Glass doors close an air shower at both ends. This strip is the permanent outer stop along the top or bottom edge of a pane. The pane is fitted and replaced from the other side.

- The opening in the door leaf is 624 mm wide and 880 mm high, between steel rails at least 50 mm high.
- Upright strips already stand at both sides, with 604 mm between them.
- A rubber channel holds the glass. It starts 10 mm behind the leaf's outer face, stands 10 mm into the opening, and must be hidden from outside.
- Nothing may stand out of the leaf's outer face.
- Someone may push on the glass from inside. Allow 500 N, the worst tug expected on the door, all on one strip.
- It is in full view and is wiped with alcohol.
- 1,600 are needed a year.

The space in front of the rubber channel is 10 mm deep, and the channel to be hidden is 10 mm high, so a 10 × 10 mm section fills it flush with the leaf. The length is 604 mm, cut square to butt against the upright strips.

Since the strip never comes off, it needs no screws, and a tube with a 1 mm wall will do. It weighs 0.16 kg, where solid bar would weigh 0.48 kg.

It can't carry the push as a free beam. Held only at its ends, it would see 500 × 604 / 8 = 37,750 N mm over 90 mm³, or about 420 MPa, twice the yield of 304. It is therefore tacked to the rail along its length, and the rail takes the load.

Stainless 304 welds to the door's stainless rails and stands alcohol. It is polished because it is seen. Sawing stock tube to length is all the shaping it needs.

The model, in OpenSCAD:

```openscad
// Outer cross bead.

$fn = 96;

WIDTH = 1590;
CABINET_W = 400;
PASSAGE = WIDTH - 2 * CABINET_W;
FRAME_W = 30;
DOOR_GAP = 3;
LEAF_X = PASSAGE / 2 - FRAME_W - DOOR_GAP;
STILE_W = 50;
LIGHT_X = LEAF_X - STILE_W;
BEAD = 10;
BEAD_T = 1;

module rounded_rectangle(w, h, r) {
    offset(r = r)
        square([w - 2 * r, h - 2 * r], center = true);
}

module tube(w, h, wall) {
    difference() {
        rounded_rectangle(w, h, 1.5 * wall);
        rounded_rectangle(w - 2 * wall, h - 2 * wall, 0.5 * wall);
    }
}

length = 2 * (LIGHT_X - BEAD);

rotate([90, 0, 90])
    linear_extrude(height = length, center = true)
        tube(BEAD, BEAD, BEAD_T);
```
